- Hinge pin for a toggle that presses a drive wheel against a rail.
- In one place it passes through a fork 48 mm wide over its two arms, with a rod eye 31.4 mm wide between them. In the other it passes through a single lever 48 mm wide. All bores are 12 mm.
- A link 8 mm thick lies against each end of the pin, with a 6.6 mm hole on the pin's axis. Both links must move as one with the pin and must not pinch the 48 mm parts.
- Load: 0.8 kN across the pin, half to each link.
- Motion: up to 20 degrees in the bore at each switchover.
- Indoors, no regular greasing. 480 a year.

The pin has two jobs: it is a journal for the parts between the links, and a spacer that keeps the links off them.

It is C45 bright bar, cut, faced, ground to 11.96 mm for running in 12 mm bores, and zinc plated. At 48.6 mm it is 0.6 mm longer than the parts it carries, so the links can be clamped hard while the joint stays free.

Each end is tapped M6, 14 mm deep. A screw tightened to about 8 kN holds its link by friction with roughly 1.2 kN, against 0.4 kN of load, so the clearance hole does not work loose.

Even if the inner parts gave no support, 0.4 kN at 28 mm on the solid middle's 168 mm³ would be 67 MPa. Plain ends need no heads, grooves or clips.

The part in OpenSCAD (millimetres):

```openscad
// Knee pin.

$fn = 96;

PIN_D = 12;
KNEE_SPAN = 48.6;
COARSE_M6 = 1;
RUN = 0.04;
eps = 0.01;

// Blind thread from z = 0 upwards, drilled three pitches deeper.
module tapped(size, depth, pitch) {
    translate([0, 0, -eps]) {
        cylinder(d = size, h = depth + eps);
        cylinder(d = size - pitch, h = depth + 3 * pitch + eps);
    }
}

length = KNEE_SPAN;
chamfer = 0.4;

r = (PIN_D - RUN) / 2;

difference() {
    rotate_extrude()
        polygon([
            [0, 0], [r - chamfer, 0], [r, chamfer],
            [r, length - chamfer], [r - chamfer, length], [0, length]
        ]);

    tapped(6, 14, COARSE_M6);
    translate([0, 0, length])
        mirror([0, 0, 1])
            tapped(6, 14, COARSE_M6);
}
```
